A removable tie bar runs out from the tank to steady a radiator's free end, and this hook fits over it. Positions run out from the tank's valve face, left of its centre, and up from the base. From 1,175 mm out the bar lies flat, 40 x 10 mm, centred 202 left, top at 655. The hook sits against an upright plate whose face is 171 left, from 1,174 to 1,209 out, with an 8.4 mm hole 1,192 out, 638 up. A post stands above, on a 28 mm rubber sleeve that rests on the hook at 664 up. Its 10 mm stem, 1,188 out and 185 left, must be kept from swinging. A 5 mm cheek plate, 34 mm long, also stands on top, 204 to 209 left. The bar pushes sideways with 300 N. Outdoors; 1,000 a year.

Between the bar's top and the sleeve there are only 9 mm. A 5 mm strip of S235 fits in there and leaves 4 mm above the bar. It is laser cut, 34 mm wide, and folded twice into an upside-down U.

The U is 52 mm wide inside, which gives the bar 6 mm of play on each side. The leg on the upright is 38 mm long and has a matching 8.4 mm hole for a rivet; the leg is also welded. The free lip is 58 mm long and ends 39 mm below the bar, so a sagging bar stays caught, about 1 mm from the rivet's head.

A 10.5 mm hole in the top holds the post's stem. Its edge reaches just into the bend, so it is drilled after folding.

That hole is also the weakest section. The bar pushes 11.5 mm below the middle of the top plate, and 300 x 11.5 / (23.5 x 5² / 6) = 35 MPa.

The model, in FreeCAD:

```python
"""Hook. Its top lies at z = 0; it hangs over a flat tie bar that runs out from the tank."""

import FreeCAD as App
import Part
from FreeCAD import Vector

HOOK_T, HOOK_W, HOOK_X, HOOK_TOP, HOOK_SPAN, HOOK_LEG, HOOK_LIP = 5, 34, 27, 4, 62, 38, 58
RIVET_HOLE = 8.4
RIVET_Z = -22
POST_X = 23
POST_FLAT = 14
STEM_HOLE = 10.5


def cross_edges(shape, z):
    """The edges that run across the hook's width at height z."""
    return [e for e in shape.Edges
            if abs(e.CenterOfMass.x) < 1e-4 and abs(e.CenterOfMass.z - z) < 1e-4]


section = [(0, 0), (0, -HOOK_LEG), (HOOK_T, -HOOK_LEG), (HOOK_T, -HOOK_T), (HOOK_SPAN - HOOK_T, -HOOK_T),
           (HOOK_SPAN - HOOK_T, -HOOK_LIP), (HOOK_SPAN, -HOOK_LIP), (HOOK_SPAN, 0), (0, 0)]
wire = Part.makePolygon([Vector(-HOOK_W / 2, y, z) for y, z in section])
hook = Part.Face(wire).extrude(Vector(HOOK_W, 0, 0))
hook = hook.makeFillet(HOOK_T, cross_edges(hook, -HOOK_T))
hook = hook.makeFillet(2 * HOOK_T, cross_edges(hook, 0))

rivet_hole = Part.makeCylinder(RIVET_HOLE / 2, 3 * HOOK_T,
                               Vector(0, -HOOK_T, RIVET_Z - HOOK_TOP), Vector(0, 1, 0))
stem_hole = Part.makeCylinder(STEM_HOLE / 2, 3 * HOOK_T,
                              Vector(POST_X - HOOK_X, POST_FLAT, -2 * HOOK_T))
hook = hook.cut(rivet_hole).cut(stem_hole)

result = hook
Part.show(result)
```
